The nose of a small seagoing drone's hull carries its camera head and instruments. Sizes are from the hull's front edge, at chine level on the centre plane.

- Hull: skin 1.8 mm thick, 226 wide at the chine, 154 up to the crown, 45 down to the keel.
- Camera ball: centre 140 ahead, 100 up. Behind the centre its housing is 104 in diameter from 8 to 58, then 61.7 to 92, then a 2 mm plate and a 3 mm foam seal. Three M3 screws hold it on a 25 radius, one straight below the axis.
- The head's 6 mm peg, at 41 radius and 54 to 58 behind the centre, must stop 95° either side of upright.
- Antenna mast on top, 56 ahead, with a 10.6 spigot.
- Air probe, 8 in diameter: 17 up, rear end 146 ahead, front end 288 ahead.
- Two electronic boxes, 44 × 44 × 16 and 26 × 30 × 16, reached from the hull. Each has two 2.2 mm screws, 52 apart on the first and 34 on the second.
- The camera sees 45° downward.
- Wave slaps, salt water; 20 a year.

One closed shape must hold a stepped socket, a stop and a probe, so I sinter it in PA12. It needs no tool, and twenty a year would not pay for one. It is then sealed and painted.

The shell and the socket's wall are 1.5 mm thick. The first 28 mm of the nose is left solid, and the probe's boss is rooted in it. A spigot 14 mm long and 2 mm thick enters the hull skin for bonding.

The socket has 0.15 mm of clearance round the front of the housing and 0.3 mm round its narrower rear. Bosses 2 mm high on its floor set the foam seal's squeeze from 3 to 2 mm. A ridge round its lower side meets the peg at both ends of its swing.

Both boxes screw to the 2 mm rear wall. A 72 mm hole in that wall gives a hand access to the camera's screws, and a 12 mm hole low down lets water run aft to the hull's drain. The hole's lower edge is 1 mm above the spigot and 3 mm above the inside of the keel, and that 3 mm of water stays in the bow. A hole 6 mm higher would leave 9 mm. Two 3 mm ribs support the deck under the mast.

The probe sits 40 mm left of the centre plane, because on that plane it would block the camera's view straight ahead. At 45° down, the line of sight from the ball's centre is 17 up at 140 + (100 − 17) = 223 ahead, and the probe runs from 146 to 288. Its near side passes 40 − 4 = 36 mm from that line, about 16° off it as seen from the ball's centre. A wide picture can still show the probe at its left edge, and a camera rolled atan(40 / 83) = 26° to the left looks straight at it.

At 40 mm out, the hull's skin only just reaches the probe's rear end. The probe therefore has a boss of its own, which stands 24 mm out of the skin and gives it that length of seat. The boss widens from 14 to 22 mm toward its root, against wave slaps. Left is the airspeed sensor's side, which keeps the hoses short.

CAD program (CadQuery, mm):

```python
"""Bow.

x runs to the left, y aft and z up. The brief's datum, the hull's front edge at chine level, lies at y = -470, z = 108.
"""

import math
import cadquery as cq

SIDES = (1, -1)  # left, right
BOND = 0.19  # adhesive between a formed skin and the frames in it
SOCKET = 0.3  # play of a tube, pin or tab in a sintered or laser-cut hole
PRINT_WALL = 1.5
CHINE_Z = 108
HULL_LINES = [  # y, half beam, chine, crown, keel, fullness of the deck
    (-640, 6, 125, 132, 118, 0.55),
    (-630, 24, 123, 143, 108, 0.45),
    (-605, 52, 118, 176, 92, 0.45),
    (-570, 77, 113, 226, 75, 0.55),
    (-525, 98, 109, 252, 66, 0.62),
    (-470, 113, CHINE_Z, 262, 63, 0.66),
    (-330, 130, CHINE_Z, 282, 60, 0.72),
    (-180, 136, CHINE_Z, 291, 55, 0.74),
    (-50, 137, CHINE_Z, 292, 52, 0.76),
    (160, 137, CHINE_Z, 292, 50, 0.76),
    (290, 127, CHINE_Z, 305, 48, 0.70),
    (410, 109, CHINE_Z, 290, 48, 0.64),
    (530, 80, CHINE_Z, 232, 50, 0.62),
    (640, 48, CHINE_Z, 172, 56, 0.62),
    (700, 30, CHINE_Z, 156, 66, 0.62),
    (726, 19, CHINE_Z, 140, 78, 0.60),
    (736, 11, CHINE_Z, 125, 88, 0.58),
]
BOW_Y = -470
HULL_WALL = 1.8
KEEL_FULLNESS = 0.3
LEAN = 0.08  # both halves of a formed body lean in from their seam
GASKET_SET = 2
GASKET_STOP = 5.4
BOW_UNITS = {"gimbal board": (-40, 131, (44, 44, 16)), "airspeed sensor": (32, 138, (26, 30, 16))}  # x and z on the bow's rear wall; size
MAST_Y = -526
PITOT_X = 40  # to the left, out of the camera's line of sight
PITOT_Z = 125
PITOT_D = 8
PITOT_ROOT = -616
GIMBAL_Y = -610
GIMBAL_Z = 208
YOKE_BACK = 54
ROLL_SWING = 90
OVERRUN = 5
ROLL_PEG = (41, 6, 4)
ROLL_RIDGE_W = 8
HOUSING_R = 52
HOUSING_TAIL_R = 31
HOUSING_END = 92
HOUSING_SCREW_R = 25
CLEAR = {2: 2.4, 2.2: 2.6, 2.9: 3.3, 3: 3.4, 4: 4.5, 5: 5.5, 6: 6.6}
PILOT = {2.2: 1.7, 2.9: 2.3}  # thread-forming screws in PA12


def faired(rows, at):
    """A table of offsets read at any station, on curves that pass through its rows and never overshoot them."""
    k = min(max(sum(r[0] <= at for r in rows) - 1, 0), len(rows) - 2)
    step = rows[k + 1][0] - rows[k][0]
    t = (at - rows[k][0]) / step
    rate = lambda i, j: (rows[i + 1][j] - rows[i][j]) / (rows[i + 1][0] - rows[i][0])

    def slope(i, j):
        p, q = rate(max(i - 1, 0), j), rate(min(i, len(rows) - 2), j)
        return 2 * p * q / (p + q) if p * q > 0 else 0

    return [(1 + 2 * t) * (1 - t) ** 2 * rows[k][j] + t * t * (3 - 2 * t) * rows[k + 1][j]
            + step * t * (1 - t) * ((1 - t) * slope(k, j) - t * slope(k + 1, j)) for j in range(1, len(rows[0]))]


def spaced(first, last, count, crowd=0.0):
    """Stations from first to last; crowd draws them together toward both ends."""
    shares = [k / (count - 1) for k in range(count)]
    return [first + (last - first) * (s - crowd * math.sin(2 * math.pi * s) / (2 * math.pi)) for s in shares]


def arch(half, height, fullness, t, lean=LEAN):
    """A point (x + iz) of an arch: t is 0 and 2 at its feet and 1 at its crown. Fullness 0.55 is an ellipse."""
    if t > 1:
        return -arch(half, height, fullness, 2 - t, lean).conjugate()
    a, d = complex(half, 0), complex(0, height)
    b, c = complex(half - min(lean * abs(height), 0.3 * half) * fullness, fullness * height), complex(fullness * half, height)
    if t < 0:
        return a + 3 * t * (b - a)
    return (1 - t) ** 3 * a + 3 * t * (1 - t) * ((1 - t) * b + t * c) + t ** 3 * d


def inset(shape, station, t, wall):
    """The point t of a section, moved to its left by a wall that is measured square to the lofted surface."""
    along = shape(station, t + 1e-4) - shape(station, t - 1e-4)
    inward = 1j * along / abs(along)
    taper = ((shape(station + 0.1, t) - shape(station - 0.1, t)) / inward).real / 0.2
    return shape(station, t) + inward * wall * math.hypot(1, taper)


def outline(y, *runs):
    """A closed wire across the hull at y, with one spline through each run of points."""
    return cq.Wire.assembleEdges([
        cq.Edge.makeSpline([cq.Vector(p.real, y, p.imag) for p in run], parameters=list(range(len(run))))
        for run in runs
    ])


def whole_section(deck, bottom, y, wall=0.0):
    """A closed section of a hull, less a wall, with a corner at each chine."""
    above, below = ([inset(shape, y, t, wall) for t in spaced(0, 2, 21)] for shape in (deck, bottom))
    left = complex(min(above[0].real, below[-1].real), deck(y, 0).imag)
    right = -left.conjugate()
    return outline(y, [left, *above[1:-1], right], [right, *below[1:-1], left])


def hull_deck(y, t):
    half, chine, crown, _, fullness = faired(HULL_LINES, y)
    return 1j * chine + arch(half, crown - chine, fullness, t)


def hull_bottom(y, t):
    half, chine, _, keel, _ = faired(HULL_LINES, y)
    return 1j * chine - arch(half, chine - keel, KEEL_FULLNESS, t)


def hull_plug(stations, wall=0.0):
    sections = [whole_section(hull_deck, hull_bottom, y, wall) for y in stations]
    return cq.Workplane(obj=cq.Solid.makeLoft(sections))


def station(y):
    """The plane across the hull at y: x to the left wing, y up, z toward the nose."""
    return cq.Workplane("XZ", origin=(0, y, 0))


def turned(*profile):
    """A solid of revolution about z through points (radius, z)."""
    return cq.Workplane("XZ").polyline(profile).close().revolve(360, (0, 0, 0), (0, 1, 0))


def ring_of(radius, count, start=0.0):
    return [(radius * math.cos(a := math.radians(start + 360 * k / count)), radius * math.sin(a)) for k in range(count)]


def aft(piece, place):
    """Turns a piece's z axis aft and puts its origin at a place."""
    return piece.rotate((0, 0, 0), (1, 0, 0), -90).translate(place)


GIMBAL = (0, GIMBAL_Y, GIMBAL_Z)
HOUSING_FLOOR = HOUSING_END + 2 + GASKET_SET  # behind the motor plate and its gasket
HOUSING_SCREWS = ring_of(HOUSING_SCREW_R, 3, 90)
UNIT_SCREWS = [(x + side * (size[0] / 2 + 4), z) for x, z, size in BOW_UNITS.values() for side in SIDES]


def gimbal_socket(grow, start, end):
    return turned((0, start), (HOUSING_R + grow, start), (HOUSING_R + grow, 58 + grow / 2), (HOUSING_TAIL_R + grow, 74 + grow / 2), (HOUSING_TAIL_R + grow, end), (0, end))


def roll_ridge():
    """Lies round the lower side of the gimbal's socket; the yoke's peg stops on its two ends."""
    peg_r, peg_d, _ = ROLL_PEG
    free = ROLL_SWING + OVERRUN + math.degrees(math.asin(peg_d / 2 / peg_r))
    length = HOUSING_END - YOKE_BACK
    return (
        cq.Workplane("XZ")
        .moveTo(peg_r, YOKE_BACK + 1 + length / 2)
        .rect(ROLL_RIDGE_W, length)
        .revolve(360 - 2 * free, (0, 0, 0), (0, 1, 0))
        .rotate((0, 0, 0), (0, 0, 1), free - 90)
        .intersect(gimbal_socket(PRINT_WALL / 2, 0, HOUSING_END))
    )


nose, wall_y = HULL_LINES[0][0], BOW_Y - BOND

mast_ribs = (
    cq.Workplane(origin=(0, MAST_Y - 7, GIMBAL_Z + 20))
    .pushPoints([(side * 9.5, 0) for side in SIDES])
    .rect(3, 34)
    .extrude(300 - (GIMBAL_Z + 20))
)
room = (
    hull_plug(spaced(nose + 28, wall_y - 2, 10), PRINT_WALL)
    .cut(aft(gimbal_socket(PRINT_WALL + SOCKET / 2, -20, HOUSING_FLOOR + 2.5), GIMBAL))
    .cut(station(wall_y).pushPoints(UNIT_SCREWS).circle(7 / 2).extrude(9))
    .cut(mast_ribs)  # ribs under the mast
)

bow = (
    hull_plug(spaced(nose, wall_y, 15, 0.7))
    .union(hull_plug(spaced(wall_y - 1, wall_y + 14, 3), HULL_WALL + BOND))  # spigot in the hull
    .cut(hull_plug(spaced(wall_y, wall_y + 16, 3), HULL_WALL + 2.2))
    .cut(room)
    .cut(aft(gimbal_socket(SOCKET / 2, -20, HOUSING_FLOOR), GIMBAL))
    .union(aft(roll_ridge(), GIMBAL))
)

housing_floor = cq.Workplane(origin=(0, 0, HOUSING_FLOOR - GASKET_SET))
gasket_stops = housing_floor.pushPoints(HOUSING_SCREWS).circle(GASKET_STOP / 2).extrude(GASKET_SET)
housing_holes = (
    cq.Workplane(origin=(0, 0, HOUSING_FLOOR - GASKET_SET))
    .circle(16)
    .pushPoints(HOUSING_SCREWS)
    .circle(CLEAR[3] / 2)
    .extrude(GASKET_SET + 4)
)
bow = bow.union(aft(gasket_stops, GIMBAL)).cut(aft(housing_holes, GIMBAL))

bow = (
    bow
    .cut(station(wall_y + 1).moveTo(0, GIMBAL_Z).circle(36).extrude(4))  # hand hole
    .cut(station(wall_y + 1).moveTo(0, 74).circle(6).extrude(4))  # limber hole, just clear of the spigot
    .cut(station(wall_y + 1).pushPoints(UNIT_SCREWS).circle(PILOT[2.2] / 2).extrude(8.5))
    .union(aft(turned((0, 0), (7, 0), (11, 40), (0, 40)), (PITOT_X, nose, PITOT_Z)))  # the probe's boss, rooted in the solid nose
    .cut(station(PITOT_ROOT).moveTo(PITOT_X, PITOT_Z).circle((PITOT_D + SOCKET) / 2).extrude(PITOT_ROOT - nose + 1))
    .cut(station(nose + 41).moveTo(PITOT_X, PITOT_Z).circle(6 / 2).extrude(41))  # for its hoses
    .cut(cq.Workplane(origin=(0, MAST_Y, 246)).circle(11 / 2).extrude(24))
)

result = bow
```
